The computer and the controller board of a delivery robot are to be wired on the bench and go into the chassis as one unit. Design the carrier for them.

Datum: the carrier's middle, x lengthwise, y across.

- Computer: 100 x 140 mm, 0.85 kg, centred at (-25, -50), four M4 screws 114 x 100 mm apart, put in from above.
- Board: 150 x 96 mm, centred at (0, 72), six M3 points at x = -70, 0 and 70 from its middle, y = ±43. It must stand 6 mm off the carrier.
- Chassis floor below: M4 threads 164 x 230 mm apart, with spacers that hold the carrier 10 mm up. Cooling air enters through the floor.
- The space ends at x = -98 and 93, and at y = ±128.
- Indoor use, 300 a year.

With the two units side by side, the computer reaches y = -120 and the board y = 120, with 4 mm between them. A flat plate of 180 x 246 mm holds both and leaves 5 mm to the walls at its sides and 3 mm at the tighter end. The load is about a kilogram, so 2 mm is stiff enough. I take 5052 aluminium because it needs no coating indoors and is soft enough for clinched fasteners.

Once the units are on, nobody can hold a nut underneath. Four M4 clinch nuts are therefore pressed in from below for the computer, and six 8 mm M3 standoffs for the board, which end 6 mm above the tray. Their holes are 5.4 and 4.2 mm. The nuts and screw ends stay within the 10 mm of air under the tray.

Four 4.5 mm holes near the corners take the screws into the floor. The whole outline and every hole come from one laser cut. The corners have a 6 mm radius, and the tray is tumbled so that no edge cuts a cable.

CAD program (build123d, mm):

```python
"""Computer tray."""

from build123d import *

TRAY_XS = (-317, 285)
TRAY_L = 180
TRAY_W = 246
TRAY_T = 2
TRAY_PITCH = (164, 230)
COMPUTER_AT = (-342, -50)
COMPUTER_PITCH = (114, 100)
BOARD_AT = (TRAY_XS[0], 72)
BOARD_HOLES = [(x, y) for x in (-70, 0, 70) for y in (-43, 43)]
CLEAR = {2.5: 2.9, 3: 3.4, 4: 4.5, 5: 5.5, 8: 9, 10: 11}
CLINCH_HOLE = {3: 4.2, 4: 5.4, 5: 6.4}
SIDES = (-1, 1)
CORNERS = [(a, b) for a in SIDES for b in SIDES]


def grid(pitch, middle=(0, 0)):
    """The corners of a screw pattern; a pitch of 0 gives a pair."""
    return sorted({(middle[0] + a * pitch[0] / 2, middle[1] + b * pitch[1] / 2) for a, b in CORNERS})


COMPUTER_SCREWS = grid(COMPUTER_PITCH, COMPUTER_AT)
BOARD_SCREWS = [(BOARD_AT[0] + x, BOARD_AT[1] + y) for x, y in BOARD_HOLES]
x = TRAY_XS[0]
nuts = COMPUTER_SCREWS
standoffs = BOARD_SCREWS

with BuildPart() as plate:
    with BuildSketch():
        RectangleRounded(TRAY_L, TRAY_W, 6)
        with GridLocations(*TRAY_PITCH, 2, 2):
            Circle(CLEAR[4] / 2, mode=Mode.SUBTRACT)
        for spots, size in ((nuts, 4), (standoffs, 3)):
            for spot in spots:
                with Locations((spot[0] - x, spot[1])):
                    Circle(CLINCH_HOLE[size] / 2, mode=Mode.SUBTRACT)
    extrude(amount=TRAY_T)

result = plate.part
```
